This is the middle arm of the lower scissor stage in a pipe crawler's lift; 20 are needed a year. Measured along the arm from its foot axis, 12 mm pivot pins in bushes of 14 mm outside diameter and 24 mm length sit at 116 and 232 mm. Two 5 mm steel cheeks carry the foot axis and join the arm's side faces with 8 mm dowels at (45, 5) and (60, 4) mm; only the nearer dowel takes force along the arm. The crossing arm's plates stand 24.4 mm apart. A 16 mm ball screw passes through the foot axis, and the folded arm lies 18.5° above it without touching. The foot sees up to 4.3 kN along the arm and 1.27 kN across it, in wet, gritty pipes.

The crossing pivot governs bending: 1.27 kN x 116 mm = 147 N m. A section 26 mm deep and 24 mm thick, less the 14 mm bush seat, has a modulus of 2,280 mm³ and sees 64 MPa, plus 15 MPa from the force along the arm. I mill it from 7075-T6, which leaves a large reserve in a part that could jam the crawler in a pipe.

The body starts 36 mm from the foot axis, and its underside is cut at a slope that lies parallel to the screw when folded, 2.5 mm above it. The cheeks bridge the rest. Their nearer dowel takes 7.8 kN, which is 41 MPa over 8 x 24 mm, so plain reamed press holes are enough.

The 24 mm thickness leaves 0.2 mm to each outer plate. Pockets 6 mm deep in both faces, between crossing and far pivot, save weight and leave a 12 mm web.

The part in build123d (millimetres):

```python
"""Lower inner arm."""

import math
from functools import cache
from build123d import *

X, Y, Z = Vector(1, 0, 0), Vector(0, 1, 0), Vector(0, 0, 1)
PRESS = 0.02
LEAD_IN = 0.5
ARM_L = 232
ARM_W = 26
INNER_HALF = 12
PIN_D = 12
LINK_PIN_D = 8
CHEEK_DOWELS = [(45, 5), (60, 4)]


def face_at(origin, normal, x=None):
    """A plane at origin that looks along normal."""
    normal = Vector(normal)
    return Plane(origin, x_dir=x or (X if abs(normal.X) < 0.9 else Y), z_dir=normal)


def outline(points, radius=0):
    """A polygon; a corner with a third number is rounded by that, the others by radius."""
    with BuildSketch(mode=Mode.PRIVATE) as shape:
        Polygon(*[p[:2] for p in points], align=None)
        for p in points:
            if r := (p[2] if len(p) > 2 else radius):
                fillet(shape.vertices().sort_by_distance((*p[:2], 0))[0], r)
    face = shape.sketch.face()
    return face if face.normal_at().Z > 0 else -face


def pad(plane, shape, height, mode=Mode.ADD):
    extrude(plane * shape, height, dir=plane.z_dir, mode=mode)


def pocket(plane, shape, depth):
    pad(plane, shape, -depth, Mode.SUBTRACT)


def disc(d, at=(0, 0)):
    return Pos(*at) * Face(Wire.make_circle(d / 2))


def slot(a, b, width):
    """A round-ended slot between two centres."""
    a, b = Vector(*a), Vector(*b)
    with BuildSketch(mode=Mode.PRIVATE) as shape, Locations((a + b) / 2):
        SlotCenterToCenter((b - a).length, width, math.degrees(math.atan2((b - a).Y, (b - a).X)))
    return shape.sketch.face()


def holes(plane, points, d, depth):
    with Locations(plane), Locations(*points):
        Cylinder(d / 2, depth, align=(Align.CENTER, Align.CENTER, Align.MAX), mode=Mode.SUBTRACT)


def seats(plane, points, d, depth, lead=LEAD_IN):
    """Holes with a 45 degree lead-in."""
    holes(plane, points, d, depth)
    with Locations(plane), Locations(*points):
        Cone(d / 2 - 0.1, d / 2 + lead, lead + 0.1, align=(Align.CENTER, Align.CENTER, Align.MAX), mode=Mode.SUBTRACT)


def top(z):
    return Plane.XY.offset(z)


def underside(z=0):
    """Looks down, with x as it is and y reversed."""
    return face_at((0, 0, z), -Z)


@cache
def make_lower_inner_arm():
    """Its foot is cut away to pass over the screw; two cheeks reach down to the carriage."""
    r = ARM_W / 2
    with BuildPart() as arm:
        with BuildSketch():
            add(outline([(36, -1), (72, -r), (ARM_L, -r), (ARM_L, r), (36, r)]))
            add(disc(ARM_W, (ARM_L, 0)))
        extrude(amount=INNER_HALF, both=True)
        seats(top(INNER_HALF), [(ARM_L / 2, 0), (ARM_L, 0)], PIN_D + 2, 2 * INNER_HALF)
        holes(top(INNER_HALF), CHEEK_DOWELS, LINK_PIN_D - PRESS, 2 * INNER_HALF)
        for plane in (top(INNER_HALF), underside(-INNER_HALF)):
            pocket(plane, slot((ARM_L / 2 + 24, 0), (ARM_L - 24, 0), 14), 6)
    return arm.part


result = make_lower_inner_arm()
```
